This piece joins a foam-filled tyre to the wheel disc of an outdoor rover and passes 40 N m at peak and 1 kN in a jolt. The disc is 158 mm across and 5 thick, with six 5.5 mm holes on a 135 mm circle, and closes the wheel's outer end; inward from its face the tyre has a 148 mm bore over 114 mm, and beyond that a recess in its flank, 160 across, while a drive housing 124 mm across stands still inside the wheel from 66 mm inward. Mud and stones get in there, and 80 are needed a year.

The rim has to hold the tyre round, keep it from walking inward, and leave room for the drive. I turn it from thick 6061 tube; a casting pattern would hardly pay at this number.

The barrel is 148 mm outside and 142 inside. A 3 mm wall is enough, as the foam spreads the load, and it leaves 9 mm round the still housing for mud to fall through.

At the inner end a lip, 158 mm across and 4 thick, stops the tyre. The disc, of the same diameter, does so at the outer end. The tyre can therefore be slid on from outside before the disc closes it in. It is glued: 40 / 0.074 = 540 N over 53,000 mm² is only 0.01 MPa.

The outer end is thickened inward to a 126 mm bore over 10 mm, for six M5 threads. At peak each screw carries 40 / 0.0675 / 6 = 99 N. Anodising protects the rim from wet soil.

The model, in FreeCAD:

```python
"""Rim. z = 0 is the lip's face that stops the tyre; z points outward, and the disc's face lies at z = 114."""

from math import cos, radians, sin

import FreeCAD as App
import Part
from FreeCAD import Vector

RIM_D = 148
RIM_LIP_D = 158
RIM_W = 114
RIM_CIRCLE = 135


def polar(r, angle):
    return r * cos(radians(angle)), r * sin(radians(angle))


def circle_of(d, count, start=0):
    return [polar(d / 2, start + 360 * k / count) for k in range(count)]


def chamfered(profile):
    """(diameter, z) or (diameter, z, chamfer) as plain corners in the XZ plane."""
    corners = [Vector(p[0] / 2, 0, p[1]) for p in profile]
    out = []
    for k, (p, here) in enumerate(zip(profile, corners)):
        beside = (corners[k - 1], corners[(k + 1) % len(corners)])
        out += [here + (other - here).normalize() * p[2] for other in beside] if len(p) > 2 else [here]
    return out


def half_section(profile):
    points = chamfered(profile)
    return Part.Face(Part.makePolygon(points + points[:1]))


RIM = [(RIM_D - 6, -4, 0.5), (RIM_LIP_D, -4, 1), (RIM_LIP_D, 0, 0.5), (RIM_D, 0), (RIM_D, RIM_W, 1), (126, RIM_W, 0.5), (126, RIM_W - 10), (RIM_D - 6, RIM_W - 10)]

rim = half_section(RIM).revolve(Vector(0, 0, 0), Vector(0, 0, 1), 360)

# through the 10 mm flange, with 1 mm to spare at each end
holes = [Part.makeCylinder(5 / 2, 10 + 2, Vector(x, y, RIM_W - 10 - 1)) for x, y in circle_of(RIM_CIRCLE, 6, 30)]

result = rim.cut(holes)
Part.show(result)
```
